If a welding robot's swing runs away, this pin brings it to rest. It is held in a blind socket in the iron base, 22 mm in bore and 32 mm deep, and carries a rubber buffer 46 mm high, whose bore narrows upward from 22 to 21 mm. A steel block on the turning part strikes the buffer from either side; its lower edge passes 26 mm above the socket's mouth. The blow brings up to 640 J, and the block's fastening stands 40 kN. The pin may be spoilt by the blow if it can be replaced. It lives in workshop dust; 600 are needed a year.

The pin has to give way, because a rigid one would load the block's fastening without limit. S355 is ductile, and its strength sets the force. At a mean flow stress of 440 MPa a 22 mm bar bends at 22³/6 × 440 = 780 N m. With the block bearing on its lower edge, 26 mm up, that is 30 kN, under the 40 allowed.

Taking 640 J bends it 0.82 rad, or 47°. Its free length of 46 mm keeps it above the block's edge up to about 55°, so the margin is small and needs a test.

It is a turned bar, 78 mm long: 32 in the socket and 46 in the buffer. At 22.02 mm it presses into the socket, with 0.5 mm chamfers to start it. A plain bar would shut in the air under it, which can keep it off the socket's floor, so a flat 0.5 mm deep runs along the 32 mm that go in and lets the air out. The pin goes in with its flat toward the axis of the swing: on a side that the block strikes, the flat's end would notch the pin where it bends most, and could crack it. It is blackened against rust.

A bent pin is sawn off just above the socket. The socket grips the stub with some 20 kN. The stub is drilled and tapped M12, 20 mm deep, and drawn out by a screw through a bridge across the socket; a screw of class 8.8 pulls over 40 kN.

The model, in FreeCAD:

```python
"""Stop pin. Its foot is z = 0, on the socket's floor, 32 mm below the mouth."""

import FreeCAD as App
import Part
from FreeCAD import Vector

WIDE_GRIP = 0.02
LEAD = 0.5  # lead-in chamfer of seats and pilots

STOP_PIN, STOP_DEPTH = (22, 78), 32
AIR_FLAT = 0.5  # depth of the flat that lets the air out of the socket

pin = Part.makeCylinder((STOP_PIN[0] + WIDE_GRIP) / 2, STOP_PIN[1])
pin = pin.makeChamfer(LEAD, [e for e in pin.Edges if isinstance(e.Curve, Part.Circle)])

# the flat looks along -y, toward the axis of the swing; the block strikes along x
flat = Part.makeBox(STOP_PIN[0], 2, STOP_DEPTH + 1, Vector(-STOP_PIN[0] / 2, AIR_FLAT - STOP_PIN[0] / 2 - 2, -1))
pin = pin.cut(flat)

result = pin
Part.show(result)
```
